Power cables cross the front of a bulkhead on their way to resistor terminals, and need holding halfway. The part stands upright on the bulkhead, a 1.9 stainless sheet without spare holes.

Datum is the bulkhead's face at the middle of the stack. There are ten levels, 56 apart. At each, up to three level cables, 12 thick and 16 apart, pass with their backs 45 in front of the face. Each must be tied by itself with an ordinary cable tie, so that one can be replaced alone.

Cables of one phase go through the bulkhead close by in one column, with up to 1368 A at 50 Hz. The part must not heat up from that. Together the cables hang on it with less than 100 N. 200 a year.

The strong alternating field rules out ordinary steel, so I use 304, which is practically non-magnetic and spot welds well to a stainless bulkhead. That needs no holes in it.

A Z section bridges the 45 mm: a 22 foot on the sheet, a web, and a 22 flange in front for the cables to lie on. Folded from 1.52 sheet, the 45 deep web is ample for 100 N. Both flanges stay open to the welding electrodes and to the hands that tie the cables.

Each level has four 5 mm holes, 16 apart. A tie goes through the two holes on either side of its cable, and neighbours share the hole between them. That makes 40 holes, cut with the outline by laser.

The length of 566 covers ten levels and 3 mm more at each end. There are only two folds, in opposite directions.

CAD program (FreeCAD, mm):

```python
"""Cable ladder, drawn lying on its back: z = 0 is the bulkhead's face, and y runs up the stack from its middle."""

import math

import FreeCAD as App
import Part
from FreeCAD import Vector

THIN = 1.52
TRAYS = 11
TRAY_PITCH = 56
LADDER_H = 45
LADDER_FLANGE = 22
LANE_PITCH = 16


def spread(count, pitch):
    """Even places about 0."""
    return [(k - (count - 1) / 2) * pitch for k in range(count)]


def bend(centre, r, side):
    """Quarter arc from the flange to the web: side is 1 at the foot, -1 at the top."""
    s = r * math.sqrt(0.5)
    return Part.Arc(
        centre + Vector(0, 0, -r) * side,
        centre + Vector(s, 0, -s) * side,
        centre + Vector(r, 0, 0) * side,
    ).toShape()


trays = TRAYS - 1
half = trays * TRAY_PITCH / 2 + 3

# Inside radius THIN and outside radius 2 * THIN about the same centre
foot = Vector(-1.5 * THIN, -half, 2 * THIN)
top = Vector(1.5 * THIN, -half, LADDER_H - 2 * THIN)
foot_out, foot_in = bend(foot, 2 * THIN, 1), bend(foot, THIN, 1)
top_out, top_in = bend(top, 2 * THIN, -1), bend(top, THIN, -1)

section = Part.Wire([
    foot_out,
    Part.makeLine(Vector(THIN / 2, -half, foot.z), Vector(THIN / 2, -half, top.z)),
    top_in,
    Part.makePolygon([
        Vector(top.x, -half, LADDER_H - THIN),
        Vector(LADDER_FLANGE, -half, LADDER_H - THIN),
        Vector(LADDER_FLANGE, -half, LADDER_H),
        Vector(top.x, -half, LADDER_H),
    ]).Edges[0],
    Part.makeLine(Vector(LADDER_FLANGE, -half, LADDER_H - THIN), Vector(LADDER_FLANGE, -half, LADDER_H)),
    Part.makeLine(Vector(LADDER_FLANGE, -half, LADDER_H), Vector(top.x, -half, LADDER_H)),
    top_out,
    Part.makeLine(Vector(-THIN / 2, -half, top.z), Vector(-THIN / 2, -half, foot.z)),
    foot_in,
    Part.makeLine(Vector(foot.x, -half, THIN), Vector(-LADDER_FLANGE, -half, THIN)),
    Part.makeLine(Vector(-LADDER_FLANGE, -half, THIN), Vector(-LADDER_FLANGE, -half, 0)),
    Part.makeLine(Vector(-LADDER_FLANGE, -half, 0), Vector(foot.x, -half, 0)),
])
part = Part.Face(section).extrude(Vector(0, 2 * half, 0))

holes = [
    Part.makeCylinder(5 / 2, 2 * LADDER_H, Vector(LADDER_FLANGE / 2, z + v, 0))
    for z in spread(trays, TRAY_PITCH)
    for v in spread(4, LANE_PITCH)
]

result = part.cut(holes)
Part.show(result)
```
